In a screw terminal, this part rises and presses the wire up against a fixed brass tongue. Heights count from the tongue's underside, distances forward from the screw's axis.

- Tongue: 2.4 wide, 1.0 thick; its front end bends up from 1.6 forward and stands from 2.6 to 3.6.
- Screw: M2.5 x 0.45, standing on the tongue, threaded from height 1.7 to 6.0. It turns but does not rise.
- Wire: 24 to 12 AWG, from the front, through a way 2.65 wide between -2.8 and 0. The clamp opens to 3.0 and shuts to about 0.1. No wire may pass underneath when it is shut.
- Pocket: 4.3 wide, narrowing to 4.1 at the top, 4.8 long, up to height 6.1. Below the tongue a slot 3.0 wide runs on to 3.8 forward. A stop, which reaches 2.2 forward, meets the part's underside at -3.7; in front of it the slot is open down to -6.3.
- Load: 0.4 N·m on the screw, 900 to 1,300 N of clamping.
- Dry cabinet air, -40 to 105 °C.
- Yearly need: 600,000, at low cost.

At 600,000 a year and low cost, a box folded from 0.7 mm DC01 strip in a progressive die beats one cut from solid.

The eye is 2.6 mm wide, 0.1 mm a side more than the tongue, so strands stay in. Its height of 4.25 mm is the 3.0 mm opening, the 1.0 mm tongue and 0.25 mm of clearance. The inner corners, of 0.35 mm radius, meet the tongue's edges with 0.1 mm left, so strands are not cut through.

One layer of strip is too thin for a thread. The strip's ends therefore lap as the roof and are tapped in line, which gives 1.4 mm, about three turns.

In front, the floor runs on into an apron that reaches 2.7 mm below the floor's top. It rises with the cage and shuts the wire way. Even when spread evenly, 1,300 N gives the floor 1,300 x 2.6 / 8 over 4.4 x 0.7² / 6, about 1,200 MPa in bending, so the part is case-hardened, then zinc plated. It is baked at about 200 °C soon after plating, since hydrogen from the bath could otherwise crack the hard case under the lasting load.

CAD program (build123d, mm):

```python
"""Cage.

z = 0 is the floor's underside, 3.7 below the tongue's underside when the clamp is wide open.
x = y = 0 is the screw's axis, and forward is -y.
SCREW_Y, POCKET_FRONT and TANG_Y alone count back from the housing's front face.
"""

from build123d import *

SCREW_Y = 6.6
POCKET_FRONT = 2.8
SLOT_PLAY = 0.2
THREAD = 2.5
TANG_Y = POCKET_FRONT + SLOT_PLAY
CAGE_T, CAGE_R, CAGE_L, EYE_W, EYE_H, LAP_GAP, TRAVEL = 0.7, 0.35, 4.4, 2.6, 4.25, 0.25, 2.7
CAGE_W = EYE_W + 2 * CAGE_T
CAGE_ROOF = 2 * CAGE_T + LAP_GAP
CAGE_H, LAP_END = CAGE_T + EYE_H + CAGE_ROOF, EYE_W / 2 - 0.02

# A strip folded into a box; its ends lap as the roof, and both are tapped
mid, wall, bend = CAGE_T / 2, (CAGE_W - CAGE_T) / 2, CAGE_R + CAGE_T / 2
inner, outer, neck = CAGE_T + EYE_H + mid, CAGE_H - mid, TANG_Y - SCREW_Y + CAGE_R + CAGE_T
with BuildPart() as cage:
    with BuildSketch(Plane.XZ):
        with BuildLine():
            FilletPolyline((LAP_END, inner), (-wall, inner), (-wall, mid), (wall, mid), (wall, outer), (-CAGE_W / 2, outer),
                           radius=bend)
        trace(line_width=CAGE_T)
    extrude(amount=CAGE_L / 2, both=True)
    # The floor runs on through a neck into an apron, which shuts the way under the risen cage
    with Locations((0, neck, 0)):
        Box(EYE_W - 2 * CAGE_R, -neck, CAGE_T, align=(Align.CENTER, Align.MIN, Align.MIN))
    with BuildSketch(Plane.YZ):
        with BuildLine():
            CenterArc((neck, mid - bend), bend, 90, 90)
            Line((neck - bend, mid - bend), (neck - bend, CAGE_T - TRAVEL))
        trace(line_width=CAGE_T)
    extrude(amount=EYE_W / 2, both=True)
    with Locations((0, 0, CAGE_H)):
        Hole(THREAD / 2, CAGE_ROOF + CAGE_R)

result = cage.part
```
